The user of a tilting mirror sets its stiffness by hand with this part, which presses a stack of disc springs. Distances are from the springs' outer face as normally set, outward positive.

- Stud: M6 × 1, tip at 9 mm. A nylon pellet in it adds about 0.15 N m of drag.
- Springs: 12.5 mm outside, 6.2 mm bore; the last one bears with its inner edge. They push with 380 N as set and 790 N when flat, 0.5 mm further in.
- The springs lie in a 13.5 mm recess in a 25 mm ball. The recess's rim is at 5.8 mm, and the fingers' part must stay clear of it.
- Wet hands, steam and cleaners. It is in plain view beside chrome taps.
- Quantity: two per mirror, 4,000 a year.

Turning it against 380 N takes roughly 0.2 × 380 × 6 = 460 N mm, plus the pellet's 150. On an 18 mm head that is about 34 N from each of two fingers, so the grip must not slip when wet. The head has a diamond knurl, 8 mm long and 0.4 mm deep, with broken edges.

A 12 mm neck reaches into the 13.5 mm recess to press the springs. It is 9 mm long, which keeps the head 3.2 mm off the ball's rim, and still 2.7 mm with the springs flat.

The M6 thread is 12.5 mm deep. The stud needs 9.5 mm with the springs flat, and about 1 mm more as the nylon wears, so it can't bottom before the springs do. The drill goes to 14.3 mm to give the tap room, and the outer face stays closed.

Free-cutting brass turns, knurls and takes chrome well, and the whole shape comes off a lathe in two set-ups.

CAD program (FreeCAD, mm):

```python
"""Knob."""

from math import radians, sqrt, tan
import FreeCAD as App
import Part
from FreeCAD import Vector

THREAD_D = 6
CORE_D = 5
KNOB_D, KNOB_L, NECK_D, KNURL_L, EDGE = 18, 17, 12, 8, 0.5
KNURL_TEETH, KNURL_DEEP, KNURL_SLANT = 36, 0.4, 30
KNOB_TAP, KNOB_DRILL = 12.5, 14.3

O = Vector(0, 0, 0)
X = Vector(1, 0, 0)
Z = Vector(0, 0, 1)


def tapped_hole(thread, drilled):
    """A blind M6 hole, ending in the drill's point."""
    tapped = Part.makeCylinder(THREAD_D / 2, thread)
    core = Part.makeCylinder(CORE_D / 2, drilled - thread, Vector(0, 0, thread))
    point = Part.makeCone(CORE_D / 2, 0, CORE_D / 2 / tan(radians(59)), Vector(0, 0, drilled))
    return tapped.multiFuse([core, point])


head = KNOB_L - KNURL_L
knob = Part.makeCylinder(KNOB_D / 2, KNURL_L, Vector(0, 0, head))
knob = knob.makeChamfer(EDGE, [e for e in knob.Edges if isinstance(e.Curve, Part.Circle)])

side = KNURL_DEEP * sqrt(2)
for slant in (KNURL_SLANT, -KNURL_SLANT):                     # diamond knurl
    groove = Part.makeBox(side, side, KNOB_L, Vector(-side / 2, -side / 2, -KNOB_L / 2))
    groove.rotate(O, Z, 45)
    groove.rotate(O, X, slant)
    groove.translate(Vector(KNOB_D / 2, 0, head + KNURL_L / 2))
    grooves = [groove.rotated(O, Z, 360 / KNURL_TEETH * i) for i in range(KNURL_TEETH)]
    knob = knob.cut(grooves)

neck = Part.makeCylinder(NECK_D / 2, head)
result = knob.fuse(neck).cut(tapped_hole(KNOB_TAP, KNOB_DRILL)).removeSplitter()
Part.show(result)
```
